Design the tray that holds a small robot's battery upright on its tail. The pack is three cells side by side, 10.3 mm in diameter and 50 mm long at 11 mm pitch, taped together to 10.5 mm thick and 50.4 mm long over its end straps. It weighs 46 g and must snap in and out by hand from behind. Two leads leave its lower end, 5.5 mm either side of the middle. The tray sits against a flat wall, 36 mm wide, which takes M2.5 countersunk screws 11 mm above and 14 mm below the pack's mid-length. The wall ends 14.6 mm above that middle. A 10 cm drop drives the pack down with about 40 N. Ten trays a year, for indoor use.

The tray needs springy clips and a shaped trough in one piece, and ten a year rule out a mould. PA12 powder printing makes it without tooling, and the nylon bends without cracking. It is dyed black.

It measures 56 x 35 x 12.5 mm, with a 2 mm floor. The side walls are 1.25 mm thick right down to the floor. On each side a 15 mm long clip rises above the low wall, and its lip catches the outer cell by 0.5 mm. Bending from the floor over about 7.5 mm, the clip strains by 1.5 x 1.25 x 0.5/7.5² = 1.7%, which PA12 recovers from.

The ends are 2.4 mm thick. The lower one has a 14 mm notch for the leads, and what remains stands under the two outer cells and takes the drop. Both screw heads sink into the floor, clear of the pack. A recess in the outer face of the upper end gives a fingernail a hold on the tray, but not on the pack, as 1.2 mm of wall is left between them. The pack is pulled out by its outer cells, which are bare above the low walls on either side of the clips. The back has a shallow panel and three pips.

The model, in CadQuery:

```python
"""Battery holder. Sintered and dyed black.

It is drawn lying on its back: x points up along the cells, from the pack's mid-length, and z = 0 is the face against the wall.
"""

import math

import cadquery as cq

M2_5_CLEAR = 2.7
HOLDER_L, HOLDER_W, HOLDER_H, HOLDER_CORNER = 56, 35, 12.5, 4
HOLDER_END, HOLDER_FLOOR, HOLDER_SIDE_H, HOLDER_GUSSET = 2.4, 2, 6.3, 2.5
CLIP_X, CLIP_L, CLIP_H = -2, 15, 11.3
NAIL_GRIP_R, NAIL_GRIP_IN, NAIL_GRIP_DEPTH = 8.5, 3.7, 1.2
NAIL_RIB = (0.8, 6, 1)
PANEL_X, PANEL_L, PANEL_W, PANEL_DEPTH = 20, 9, 29, 0.8
PIP_X, PIP = 25.5, (1.6, 2.5, 0.7)
HOLDER_HOLES = (11, -14)
CELL_D = 10.3
CELL_PITCH = 11
WRAP_T = 0.1
CLIP_CATCH = 0.5
PACK_H = CELL_D + 2 * WRAP_T
CELL_Z = HOLDER_FLOOR + PACK_H / 2
CELLS = ((-CELL_PITCH, 1), (0, -1), (CELL_PITCH, 1))
LEAD_NOTCH = 14

inner, half_pack = HOLDER_L / 2 - HOLDER_END, CELL_PITCH + PACK_H / 2

holder = (
    cq.Workplane("XY")
    .box(HOLDER_L, HOLDER_W, HOLDER_H, centered=(True, True, False))
    .edges("|X and >Z")
    .fillet(HOLDER_CORNER)
)

# the sides are thin down to the floor, so that the clips spring over the round cells
cell_r = PACK_H / 2
catch_angle = math.acos((cell_r - CLIP_CATCH) / cell_r)
catch_y, catch_z = half_pack - CLIP_CATCH, CELL_Z + cell_r * math.sin(catch_angle)
mid_y = CELL_PITCH + cell_r * math.cos(catch_angle / 2)
mid_z = CELL_Z + cell_r * math.sin(catch_angle / 2)
room = (
    cq.Workplane("YZ")
    .moveTo(-half_pack, HOLDER_FLOOR)
    .lineTo(half_pack, HOLDER_FLOOR)
    .lineTo(half_pack, CELL_Z)
    .threePointArc((mid_y, mid_z), (catch_y, catch_z))
    .lineTo(catch_y, HOLDER_H)
    .lineTo(-catch_y, HOLDER_H)
    .lineTo(-catch_y, catch_z)
    .threePointArc((-mid_y, mid_z), (-half_pack, CELL_Z))
    .close()
    .extrude(inner, both=True)
    .edges("|X and <Z")
    .fillet(1)
)
holder = holder.cut(room)

# low sides, with a clip on each
clip = (
    cq.Workplane("XY", origin=(CLIP_X, 0, HOLDER_SIDE_H))
    .box(CLIP_L, 2 * HOLDER_W, CLIP_H - HOLDER_SIDE_H, centered=(True, True, False))
    .edges("|Y and >Z")
    .fillet(1)
)
opening = (
    cq.Workplane("XZ")
    .polyline([
        (-inner + HOLDER_GUSSET, HOLDER_SIDE_H),
        (inner - HOLDER_GUSSET, HOLDER_SIDE_H),
        (inner, HOLDER_SIDE_H + HOLDER_GUSSET),
        (inner, HOLDER_H),
        (-inner, HOLDER_H),
        (-inner, HOLDER_SIDE_H + HOLDER_GUSSET),
    ])
    .close()
    .extrude(HOLDER_W, both=True)
    .cut(clip)
)
holder = holder.cut(opening)

nail_grip = (
    cq.Workplane("YZ", origin=(HOLDER_L / 2, 0, HOLDER_H - NAIL_GRIP_IN + NAIL_GRIP_R))
    .circle(NAIL_GRIP_R)
    .extrude(NAIL_GRIP_DEPTH, both=True)
)
nail_rib = (
    cq.Workplane("XY", origin=(HOLDER_L / 2 - NAIL_GRIP_DEPTH, 0, HOLDER_H - NAIL_RIB[2]))
    .box(*NAIL_RIB, centered=(False, True, False))
)
holder = holder.cut(nail_grip).union(nail_rib)

# a sunk panel in the back, above the wall's upper edge
panel = (
    cq.Workplane("XY", origin=(PANEL_X, 0, 0))
    .rect(PANEL_L, PANEL_W)
    .extrude(PANEL_DEPTH)
    .edges("|Z")
    .fillet(1)
)
pips = (
    cq.Workplane("XY", origin=(PIP_X, 0, 0))
    .rarray(1, CELL_PITCH, 1, len(CELLS))
    .rect(PIP[0], PIP[1])
    .extrude(-PIP[2])
)
holder = holder.cut(panel).union(pips)

hole_points = [(x, 0) for x in HOLDER_HOLES]
holder = (
    holder
    .copyWorkplane(cq.Workplane("XY", origin=(0, 0, HOLDER_FLOOR)))
    .pushPoints(hole_points)
    .circle(2.8)
    .cutBlind(-0.1)
    .copyWorkplane(cq.Workplane("XY", origin=(0, 0, HOLDER_FLOOR - 0.1)))
    .pushPoints(hole_points)
    .cskHole(M2_5_CLEAR, 2 * 2.8, 90)
)

# the pack's leads are laid into this notch
lead_notch = (
    cq.Workplane("XY", origin=(-inner, 0, HOLDER_FLOOR))
    .box(2 * HOLDER_END, LEAD_NOTCH, HOLDER_H, centered=(True, True, False))
)
result = holder.cut(lead_notch)
```
